This closes the service opening over the shoulder joint of a robot arm that works in a wet sealing cell. Behind it are cables and the joint's bolts, so it comes off now and then.

The arm offers a flat, machined seat, 258 mm outside, with a 230 mm opening. Eight M5 threads, 9.5 deep, are spaced evenly on a 246 mm circle. A nitrile gasket, 1 mm thick and squeezed to 0.8, goes between. The arm has to survive a metre of water. Otherwise the cover carries nothing, but it moves with the arm, so weight counts. Car bodies pass close by: keep the outside smooth, without ledges where water or sealant can settle. We build 400 arms a year, with one cover each.

A metre of water is 0.01 MPa, which puts about 415 N on the 230 mm opening. It presses the cover onto its seat, so the screws don't carry it. Strength is no problem; the flat seal and the smooth outside set the shape.

I cast the cover in A356 in sand, which suits 400 a year, and mill the gasket face. It is 259 mm across and crowned 4 mm, so water runs off. The inside is hollowed to leave a wall of 5 to 6 mm, with a 15.6 mm land round the rim for the gasket. The sides taper slightly to leave the mould.

The screw heads sit in 10 mm notches that are open toward the rim, on 3 mm of metal. A cutter can run in from outside, water can drain out, and the heads end within a millimetre of the surface. Some sealant can still lodge round them. White paint protects the outside.

CAD program (CadQuery, mm):

```python
"""Large round cover."""

import math
import cadquery as cq

DRUM_D = 260
RIM = 15  # width of the land under a cover, before the hollow's taper widens it

d, rim, crown, size = DRUM_D - 1, 7, 4, 5
screw_circle, screw_count = 246, 8
clearance = 5.5
seat = rim - size + 1

# crowned disc, with its gasket face at z = 0
edge = d / 2 - 2.5
crown_radius = (edge**2 + crown**2) / (2 * crown)
crown_middle = rim + crown - crown_radius + math.sqrt(crown_radius**2 - (edge / 2) ** 2)
blank = (
    cq.Workplane("XZ")
    .moveTo(0, 0)
    .lineTo(d / 2 - 0.0125, 0)
    .lineTo(d / 2 - 0.2, rim - 2)
    .lineTo(edge, rim)
    .threePointArc((edge / 2, crown_middle), (0, rim + crown))
    .close()
    .revolve(360, (0, 0, 0), (0, 1, 0))
)

# hollow underneath
core = (
    cq.Workplane("XZ")
    .polyline([
        (0, -4),
        (d / 2 - RIM, -4),
        (d / 2 - RIM - 1, rim - 4.5),
        (0, rim + crown - 5),
    ])
    .close()
    .revolve(360, (0, 0, 0), (0, 1, 0))
    .edges("%CIRCLE")
    .edges(">Z")
    .fillet(2)
)

screw_holes = (
    cq.Workplane("XY", origin=(0, 0, -1))
    .polarArray(screw_circle / 2, 0, 360, screw_count)
    .circle(clearance / 2)
    .extrude(seat + 2)
)

# Seats for screw heads, open toward the rim of a cover.
notch_d = 2 * size
notch_run = (d - screw_circle) / 2 + notch_d / 2 + 1
screw_notches = (
    cq.Workplane("XY", origin=(0, 0, seat))
    .polarArray(screw_circle / 2 + notch_run / 2, 0, 360, screw_count)
    .slot2D(notch_run + notch_d, notch_d)
    .extrude(size + 2)
)

result = blank.cut(core).cut(screw_holes).cut(screw_notches)
```
